We need a frame member that carries skin, sonar and lifting gear on a pressure tube of 196 mm outside diameter. Measure from the tube's axis, with angles from the side that faces the struts.

- Skin: inside radius 120.5 mm; M4 screws at ±11° and ±165°.
- Rails, 32 x 8 mm: inner faces 108 mm out at ±90°, one M5 screw each.
- Side-scan arrays, 28 mm wide: seats 107 mm out at ±125°, one M4 screw each.
- Lifting base, 44 mm wide: underside 118 mm out at 180°, two M6 screws 28 mm apart.

All screws lie 100 mm from the tube's middle, and the part may fill the tube's length from 71 to 108 mm. A lift snatches at 2,050 N, shared by two of these. It lives in sea water. One pattern serves every position; 24 a year.

Each piece takes 1,025 N and has to hold threads all round the tube, so I make it a closed ring of 15 mm 6061 plate. That leaves 0.5 mm to the end of its room and enough metal round an M6 thread.

A laser cuts the outline. The bore is then milled to 196.2 mm, for a glue line of 0.1 mm. Glue needs no holes in the pressure tube, and over 9,200 mm² it sees only 0.11 MPa.

The notches for rails and arrays are 42 mm wide, so their 4.5 mm corners stay clear of the rails' edges. Under a rail 9.9 mm of thread remains, and under an array 8.9 mm. The rim is flat at 118 mm for the lifting base, with about 21 mm of thread below it.

Where the skin is screwed down the rim stands 0.5 mm proud, at radius 120.4, so the skin seats there. The piece is clear anodised.

CAD program (OpenSCAD, mm):

```openscad
// Hoop. x runs along the tube's axis, from the plane of the screws, 100 mm from the tube's middle; +z points to the struts.

$fn = 96;
RIM_FN = 360;

M4_PITCH = 0.7;  // ISO metric coarse
POD_R = 124.5;
SHELL_T = 4;
SHELL_IN = POD_R - SHELL_T;
STRIP_ANGLE = 15.7;
STRIP_SCREW = 11;
TOP_ANGLE = 165;
FRAME_R = SHELL_IN - 0.1;
TUBE_D = 196;
HOOP_T = 15;
HOOP_BORE = TUBE_D + 0.2;
NOTCH_W = 42;
NOTCH_R = 4.5;
RAIL_Y = 108;
ARRAY_R = 107;
ARRAY_ANGLE = 125;
BASE_W = 44;
BASE_T = 8;
BASE_Z = 118;
BASE_SCREW_Y = 14;

// A pair of places, one on each side, with z pointing out along the radius.
module radial(angle, r) {
    for (side = [1, -1])
        rotate([-side * angle, 0, 0])
            translate([0, 0, r])
                children();
}

// The mouth of a hole lies at z = 0, with z pointing out of the work.
module blind_hole(d, depth, pitch) {
    core = d - pitch;
    drilled = depth + 3 * pitch;
    rotate_extrude()
        polygon([
            [0, 2], [d / 2, 2], [d / 2, -depth],
            [core / 2, -depth], [core / 2, -drilled],
            [0, -drilled - 0.3 * core]
        ]);
}

module through_hole(d, depth) {
    translate([0, 0, -depth - 1])
        cylinder(d = d, h = depth + 3);
}

// Seen along the pod, y to the right.
module notch_pair(angle, floor_r) {
    for (side = [1, -1])
        rotate(-side * angle)
            translate([-NOTCH_W / 2, floor_r])
                offset(r = NOTCH_R)
                    offset(delta = -NOTCH_R)
                        square([NOTCH_W, 30]);
}

// Notches for the rails, and for the side-scan arrays and their cables.
module rim_notches() {
    notch_pair(90, RAIL_Y);
    notch_pair(ARRAY_ANGLE, ARRAY_R);
}

module hoop_bores() {
    for (a = [STRIP_SCREW, TOP_ANGLE])
        radial(a, FRAME_R)
            blind_hole(4, 14, M4_PITCH);
    radial(90, RAIL_Y)
        through_hole(5, RAIL_Y - HOOP_BORE / 2);
    radial(ARRAY_ANGLE, ARRAY_R)
        through_hole(4, ARRAY_R - HOOP_BORE / 2);
    for (side = [1, -1])
        translate([0, side * BASE_SCREW_Y, -BASE_Z])
            rotate([180, 0, 0])
                through_hole(6, 21.5);
}

module hoop_outline() {
    strip = FRAME_R * sin(STRIP_ANGLE - 1);
    top = FRAME_R * sin(TOP_ANGLE - 4);
    difference() {
        union() {
            // pads for the vent strip and the shell
            intersection() {
                circle(FRAME_R, $fn = RIM_FN);
                polygon([[strip, FRAME_R], [-strip, FRAME_R], [-top, -FRAME_R], [top, -FRAME_R]]);
            }
            circle(FRAME_R - 0.5, $fn = RIM_FN);
        }
        circle(d = HOOP_BORE, $fn = RIM_FN);
        rim_notches();
        // seat of the lifting eye
        translate([-BASE_W, -BASE_Z - BASE_T])
            square([2 * BASE_W, BASE_T]);
    }
}

difference() {
    rotate([90, 0, 90])
        linear_extrude(HOOP_T, center = true)
            hoop_outline();
    hoop_bores();
}
```
